Design the beam of a bench gantry. It stands on edge between two uprights, and a carriage runs along its front. Datum: back face y = 0, centre line x = 0 (x is vertical in use), motor end z = 0, far end z = 402.

The uprights clamp to the back at z 41 and 361, each with four M5 screws at x ±20, 20 mm apart along z. Two 12 mm rails sit at x ±25 with their bases at y 20, held by M3 screws into strips 8 × 4 mm. A bearing support uses the same strips near the motor end. End plates take M5 screws at x ±10 and ±30, y 10, and 3 mm dowels at x ±34, y 3.5. The carriage's underside passes at y 26.5. The buyer's switches are held by M4 square nuts, 7 mm wide and 2.2 mm high, in a slot at y 10 along the upper edge, x −40.

Carriage, column and tool weigh 75 N and hang well forward of the beam. Bending at mid span should stay below 0.01 mm. Indoor use, 300 a year.

A constant section with slots on every side calls for extrusion; 402 mm × 300 is 121 m a year. 6063-T6 takes the hollow shape.

The body is 80 × 20 mm. Standing on edge, and counting only half the solid section's stiffness, it bends 75 × 320³ / (48 × 69,000 × 427,000) = 0.002 mm at mid span. Twist from the overhung load is the softer direction and is to be tested.

The front is extruded to y 21 and milled back to y 20 from x ±19 out to both edges, which leaves a plinth 38 mm wide and 1 mm high between the rails. Each rail lies against its own shoulder and on a milled floor, so the pair comes out parallel in x and level in y from one set-up. With floors level with the extruded face, the cutter would take nothing off them and the rails would follow the extrusion's bow and twist. For the same reason the profile is clamped as it lies, not pulled flat. The bearing support stands on the same floors, and the milled edges are deburred. A rib on the plinth rises to y 22.5, 4 mm under the carriage.

T-slots under the rails take the strips, and two more at x ±20 take the uprights' screws. The end screws use extruded cores, tapped 16 mm deep.

The part in CadQuery (millimetres):

```python
"""X profile."""

import cadquery as cq

PITCH = {2.5: 0.45, 3: 0.5, 4: 0.7, 5: 0.8}
DOWEL_D, DOWEL_L, DOWEL_OUT, DOWEL_ROOM = 3, 8, 3, 1  # ISO 2338 m6, between each profile and its end plates
SEAT_H, MILL_OVER = 1, 1  # milled off the front for the rails' floors and shoulders; the cutter runs out past each edge
X_STROKE = 300
WIDE_DEAD = 102
X_LENGTH = X_STROKE + WIDE_DEAD
WIDE_W = 80
WIDE_H = 20
RIB_FOOT, RIB_TOP, RIB_H = 26, 22, 2.5
RAIL_SPAN = 50
PROFILE_R = 0.4
SIDE_SLOT = (4.4, 1.3, 7.8, 4.2)  # mouth, lip, room, depth
RAIL_SLOT = (4.4, 1.3, 8.8, 5.9)
EXTRUDED_SLOT = (RAIL_SLOT[0], RAIL_SLOT[1] + SEAT_H, RAIL_SLOT[2], RAIL_SLOT[3] + SEAT_H)  # before the rails' seats are milled
BASE_SLOT = (5.4, 1.5, 8.8, 6.4)
WIDE_SIDE_SLOT_Y = 10
WIDE_SLOT_SPAN = 40
WIDE_PORTS = [(-30, 10), (-10, 10), (10, 10), (30, 10)]
PORT_THREAD = 16
WIDE_DOWELS = [(-34, 3.5), (34, 3.5)]
WIDE_VOIDS = [(0, 11.2, 10, 17), (-20, 10.3, 10, 3.6), (20, 10.3, 10, 3.6), (-13, 16.2, 11, 3.2), (13, 16.2, 11, 3.2)]
VOID_R = 1
RAIL_W = 12
RAIL_H = 8
PLINTH_W = RAIL_SPAN - RAIL_W  # left between the rails by the cutter
RAIL_SEAT_W = (WIDE_W - PLINTH_W) / 2 + MILL_OVER


def pair(span, middle=0):
    return [middle - span / 2, middle + span / 2]


def tap_drill(size):
    return size - PITCH[size]


def t_slot(x, y, along, slot):
    """The corners of a T-slot at x, y, in an outline that runs anticlockwise."""
    mouth, lip, room, depth = slot
    half = [(mouth / 2, 0), (mouth / 2, lip), (room / 2, lip), (room / 2, depth)]
    return [(x + s * along[0] - d * along[1], y + s * along[1] + d * along[0]) for s, d in [(-s, d) for s, d in half] + half[::-1]]


def symmetric(half):
    return half + [(-x, y) for x, y in half[::-1]]


WIDE_OUTLINE = symmetric([
    *t_slot(WIDE_SLOT_SPAN / 2, 0, (1, 0), BASE_SLOT), (WIDE_W / 2, 0),
    *t_slot(WIDE_W / 2, WIDE_SIDE_SLOT_Y, (0, 1), SIDE_SLOT), (WIDE_W / 2, WIDE_H + SEAT_H),
    *t_slot(RAIL_SPAN / 2, WIDE_H + SEAT_H, (-1, 0), EXTRUDED_SLOT),
    (RIB_FOOT / 2, WIDE_H + SEAT_H), (RIB_TOP / 2, WIDE_H + RIB_H)])
WIDE_RAIL_SEATS = [(x, WIDE_H) for x in pair(PLINTH_W + RAIL_SEAT_W)]


def extrusion(outline, voids, ports, length):
    section = cq.Sketch().polygon([*outline, outline[0]]).vertices().fillet(PROFILE_R)
    body = cq.Workplane("XY").placeSketch(section).extrude(length)
    for x, y, width, height in voids:
        void = (
            cq.Workplane("XY", origin=(x, y, 0))
            .rect(width, height)
            .extrude(length)
            .edges("|Z")
            .fillet(VOID_R)
        )
        body = body.cut(void)
    return body.cut(cq.Workplane("XY").pushPoints(ports).circle(tap_drill(5) / 2).extrude(length))


def end_holes(points, diameter, depth, length):
    """Drills for both ends of the profile."""
    near = cq.Workplane("XY").pushPoints(points).circle(diameter / 2).extrude(depth)
    return near.union(near.translate((0, 0, length - depth)))


outline = WIDE_OUTLINE
voids = WIDE_VOIDS
ports = WIDE_PORTS
rail_seats = WIDE_RAIL_SEATS
dowels = WIDE_DOWELS
length = X_LENGTH

# MGN12 seats
seats = (
    cq.Workplane("XY")
    .pushPoints(rail_seats)
    .box(RAIL_SEAT_W, RAIL_H, length, centered=(True, False, False))
)

result = (
    extrusion(outline, voids, ports, length)
    .cut(seats)
    .cut(end_holes(ports, 5, PORT_THREAD, length))
    .cut(end_holes(dowels, DOWEL_D, DOWEL_L - DOWEL_OUT + DOWEL_ROOM, length))
)
```
